The hollow forearm of a handling robot joins the elbow's turning ring to the wrist. Datum: centre of the ring's face; z toward the wrist.

- Ring: 174 across, pilot bore 90, 4 deep. Sixteen M6 threads on a 156 circle, the first at 11.25°. Two 6 mm dowels on that circle at 45° and 225°, 6 proud.
- Wrist: face at z = 550, 113 square, bore 55. Eight M8 threads at (±33, ±47) and (±47, ±33). It has a locating hole and slot for 6 mm dowels at (0, ±44).
- A 36 mm shaft turns along the axis. A 45 × 7 lip seal at the wrist end keeps the wrist's grease out.
- Bending at the root: 1,650 N m in use, 3,300 in an emergency stop.
- M5 threads on both sides for light brackets.
- It must pass a 300 mm square opening.
- Low mass matters; coolant outside; 200 a year.

Bending and low mass call for a wide, thin tube. I cast it in A356 with a sand core and machine only the two ends, the backs of both flanges, where the screw heads bear, and the bracket flats. The tube is about 100 mm across with walls mostly 7 mm thick. Near the root the wall thins to about 5.5 mm at 106 mm diameter, where 3,300 N m gives 3,300,000 / 41,500 = 80 MPa. As cast, A356 yields at about 80 MPa too; after T6 heat treatment it yields at about 165, twice the stress. So the casting must be T6 treated before it is machined.

The root flange is 12 mm thick and the square wrist flange 25 mm. The tube narrows before the square flange, so the M8 heads fit behind it.

Short spigots centre both joints. At the root one dowel enters a reamed hole and the other a slot, so they don't fight. The wrist end holds its two dowels in reamed holes, and the seal's seat is bored in its spigot.

Raised flats on both sides give the bracket threads depth without breaking into the hollow.

CAD program (CadQuery, mm):

```python
"""Forearm."""

import math
import cadquery as cq


def polar(r, angle):
    return r * math.cos(math.radians(angle)), r * math.sin(math.radians(angle))


def ring(r, count, first=0):
    return [polar(r, first + 360 * k / count) for k in range(count)]


def fourfold(u, v):
    return [(u, v), (-u, v), (-u, -v), (u, -v)]


def grid(us, vs):
    return [(u, v) for v in vs for u in us]


def box(u0, u1, v0, v1, r=0):
    """The corners (u, v, radius) of a rectangle."""
    return [(u0, v0, r), (u1, v0, r), (u1, v1, r), (u0, v1, r)]


LEAD = 0.5  # lead-in chamfer of bores, spigots and shaft ends
CAST_SLIP = 0.1
SLOT_SLIP, SLOT_RUN = 0.04, 1  # a dowel's play across its slot, and its room toward each end

FOREARM_LENGTH = 990
J4_FACE_X = -175 - 73
ROOT_RING_R, ROOT_RING_L, ROOT_PILOT, FOREARM_PILOT = 87, 27, 3, 90
FOREARM_X = J4_FACE_X - ROOT_RING_L
WRIST_REAR = 165
FOREARM_L = FOREARM_LENGTH - WRIST_REAR + FOREARM_X
FOREARM_FLANGES, FOREARM_WALL, FOREARM_CIRCLE = (12, 25), 7, 78
FOREARM_TUBE = [(60, 12, 6), (57, 82, 0), (53, 88, 0), (51, 112, 40), (49, 440, 80), (41, 496, 40), (43, 530, 0)]  # radius, along, rounding
FOREARM_PADS, FOREARM_PAD_Y = (box(-22, 22, 318, 394, 16), box(-22, 22, 118, 162, 20)), 53
FOREARM_PAD_SPOTS = grid((-11, 11), (336, 356, 376)) + grid((-11, 11), [140])
WRIST_SQUARE = box(-56.5, 56.5, -56.5, 56.5, 24)
WRIST_SPOTS = fourfold(33, 47) + fourfold(47, 33)
FOREARM_DOWEL, ROOT_DOWELS, WRIST_DOWELS = (6, 12), ring(FOREARM_CIRCLE, 2, 45), ring(44, 2, 90)
NECK_SEAT_D = 55
NECK_SPIGOT = 4
TIP_SEAL = (35, 45, 7)


def outline(workplane, corners):
    """A closed wire through corners (u, v) or (u, v, radius)."""
    for k, b in enumerate(corners):
        a, c = corners[k - 1], corners[(k + 1) % len(corners)]
        p, r = cq.Vector(*b[:2]), b[2] if len(b) > 2 else 0
        u, v = (cq.Vector(*a[:2]) - p).normalized(), (cq.Vector(*c[:2]) - p).normalized()
        half = math.acos(max(-1, u.dot(v))) / 2
        start = p + u * (r / math.tan(half)) if r else p
        workplane = workplane.lineTo(start.x, start.y) if k else workplane.moveTo(start.x, start.y)
        if r:
            middle = p + (u + v).normalized() * (r / math.sin(half) - r)
            stop = p + v * (r / math.tan(half))
            workplane = workplane.threePointArc((middle.x, middle.y), (stop.x, stop.y))
    return workplane.close()


def spun(profile):
    """A profile of corners (radius, height) or (radius, height, rounding) revolved about z."""
    return outline(cq.Workplane("XZ"), profile).revolve(360, (0, 0, 0), (0, 1, 0))


FOREARM_ROOM = [(0, -10), (38, -10), (38, 14, 6), (51, 26, 8), (49, 78, 20), *[(r - FOREARM_WALL, z, 30) for r, z, _ in FOREARM_TUBE[3:6]],
                (34, FOREARM_L - 34, 6), (19.5, FOREARM_L - 14, 6), (19.5, FOREARM_L + 10), (0, FOREARM_L + 10)]


def forearm_casting():
    root, tip = FOREARM_FLANGES
    arm = spun([(0, 0), (ROOT_RING_R, 0), (ROOT_RING_R, root, 1), *FOREARM_TUBE, (0, FOREARM_TUBE[-1][1])])

    # wrist flange, blended into the tube
    z = FOREARM_L - tip
    flange = outline(cq.Workplane("XY", origin=(0, 0, z)), WRIST_SQUARE).extrude(tip).faces("<Z").edges().fillet(2)
    arm = arm.union(flange)
    arm = arm.edges(cq.selectors.BoxSelector((-45, -45, z - 1), (45, 45, z + 1), boundingbox=True)).fillet(5)

    # pads on both sides, blended where they meet the tube
    for corners in FOREARM_PADS:
        pad = (
            outline(cq.Workplane("YZ", origin=(-FOREARM_PAD_Y, 0, 0)), corners)
            .extrude(2 * FOREARM_PAD_Y)
            .faces("<X or >X").edges().fillet(1)
        )
        x, y = FOREARM_PAD_Y - 1.5, corners[1][0] + 1
        low, high = corners[0][1] - 1, corners[2][1] + 1
        arm = arm.union(pad)
        arm = arm.edges(cq.selectors.BoxSelector((-x, -y, low), (x, y, high), boundingbox=True)).fillet(2)

    # pilot and spigot
    pilot = (
        cq.Workplane("XY", origin=(0, 0, -ROOT_PILOT))
        .circle((FOREARM_PILOT - CAST_SLIP) / 2).extrude(ROOT_PILOT + 2)
        .faces("<Z").edges().chamfer(LEAD)
    )
    spigot = (
        cq.Workplane("XY", origin=(0, 0, FOREARM_L - 2))
        .circle((NECK_SEAT_D - CAST_SLIP) / 2).extrude(NECK_SPIGOT + 2)
        .faces(">Z").edges().chamfer(LEAD)
    )
    arm = arm.union(pilot).union(spigot)

    # the room inside, and the seat of the tip seal
    r, top = TIP_SEAL[1] / 2, FOREARM_L + NECK_SPIGOT
    floor = top - TIP_SEAL[2] - 1
    seal_seat = spun([(0, top), (r + LEAD, top), (r, top - LEAD), (r, floor), (0, floor)])
    return arm.cut(spun(FOREARM_ROOM)).cut(seal_seat)


arm = forearm_casting()

# clearance holes for the screws of the root (M6) and the wrist (M8)
root_top = cq.Workplane("XY", origin=(0, 0, FOREARM_FLANGES[0]))
tip_face = cq.Workplane("XY", origin=(0, 0, FOREARM_L))
arm = arm.copyWorkplane(root_top).pushPoints(ring(FOREARM_CIRCLE, 16, 11.25)).hole(6.6, FOREARM_FLANGES[0])
arm = arm.copyWorkplane(tip_face).pushPoints(WRIST_SPOTS).hole(9, FOREARM_FLANGES[1])

# M5 threads in the pads, 6 deep, with their tap drill below
for side in (1, -1):
    face = cq.Workplane(cq.Plane(origin=(side * FOREARM_PAD_Y, 0, 0), xDir=(0, side, 0), normal=(side, 0, 0)))
    arm = arm.copyWorkplane(face).pushPoints(FOREARM_PAD_SPOTS).cboreHole(4.2, 5, 6, 7.6)

# reamed dowel holes
d, depth = FOREARM_DOWEL[0], FOREARM_DOWEL[1] / 2
root_face = cq.Workplane(cq.Plane(origin=(0, 0, 0), xDir=(1, 0, 0), normal=(0, 0, -1)))
arm = arm.copyWorkplane(root_face).pushPoints([(u, -v) for u, v in ROOT_DOWELS[:1]]).cboreHole(d - 0.2, d, depth + 1, depth + 2)
arm = arm.copyWorkplane(tip_face).pushPoints(WRIST_DOWELS).cboreHole(d - 0.2, d, depth, depth + 1)

# slot with a lead-in for the dowel that clocks the root
length, width = d + 2 * SLOT_RUN, d + SLOT_SLIP
dowel_slot = cq.Workplane("XY").pushPoints(ROOT_DOWELS[1:]).slot2D(length, width, 45).extrude(depth + 1)
lead_in = cq.Workplane("XY").pushPoints(ROOT_DOWELS[1:]).slot2D(length + 2 * LEAD, width + 2 * LEAD, 45).extrude(2 * LEAD, taper=45)
arm = arm.cut(dowel_slot).cut(lead_in)

result = arm
```
